A lounger's backrest is propped on two toothed racks, and this piece carries their rear ends across the frame. Take the frame's centre line and the side rails' lower edges as datum. The side rails are 25 mm thick, centred 297.5 mm to each side, and their outer faces are 620 mm apart. The racks, also 25 mm thick, are centred at 180 mm to each side and their undersides lie 9 mm above the datum.

With someone leaning back, each rack presses down with up to 90 N and pushes toward the head end with up to 490 N. The head rail shares that push, but take it all here. The piece sits under the frame outdoors, and its ends may show. Quantity: 1,500 a year.

The larger load is horizontal, so the member lies flat with its 48 mm width along the push. Each rack is 117.5 mm from the nearest rail: 490 × 117.5 = 58 Nm, over 25 × 48² / 6 = 9,600 mm³, is 6 MPa. Teak, 25 mm thick, needs no coating.

It is sawn to 620 mm, flush with the frame. A 9 mm lap at each end brings its upper face to the racks' undersides and leaves 16 mm under the rail. The laps' shoulders also locate the side rails.

Six 4.5 mm holes, countersunk from below, are drilled in a jig: two into each rail, 24 mm apart, so that the member can't swivel, and one into each rack. With 45 mm screws, 20 mm of thread enters the rack.

CAD program (CadQuery, mm):

```python
"""Cross member, with its underside at z = 0, 16 mm below the side rails' lower edges."""

import cadquery as cq

RIGHT, LEFT = -1, 1  # the sitter's sides, as the sign of y
SIDES = (RIGHT, LEFT)
EDGE = 2  # radius on the long edges of planed strip
FIT = 0.2  # the laps are cut this much wider than the rails, which are screwed on without glue
WIDTH = 620
RAIL_T = 25
RAIL_Y = (WIDTH - RAIL_T) / 2
CROSS_W = 48
CROSS_T = 25
CROSS_LAP = 9
CROSS_SCREW_XS = (-12, 12)
RACK_Y = 180
SCREW_HEAD_D = 8
SCREW_HOLE_D = 4.5
CROSS_RAIL_SCREWS = [(x, s * RAIL_Y) for s in SIDES for x in CROSS_SCREW_XS]
CROSS_RACK_SCREWS = [(0, s * RACK_Y) for s in SIDES]

laps = (
    cq.Workplane("XY", origin=(0, 0, CROSS_T - CROSS_LAP))
    .pushPoints([(0, s * RAIL_Y) for s in SIDES])
    .rect(CROSS_W, RAIL_T + FIT)
    .extrude(CROSS_LAP)
)

member = (
    cq.Workplane("XY")
    .box(CROSS_W, WIDTH, CROSS_T, centered=(True, True, False))
    .edges("|Y")
    .fillet(EDGE)
    .cut(laps)
    .faces("<Z")
    .workplane(origin=(0, 0, 0))
    .pushPoints(CROSS_RAIL_SCREWS + CROSS_RACK_SCREWS)
    .cskHole(SCREW_HOLE_D, SCREW_HEAD_D, 90)
)

result = member
```
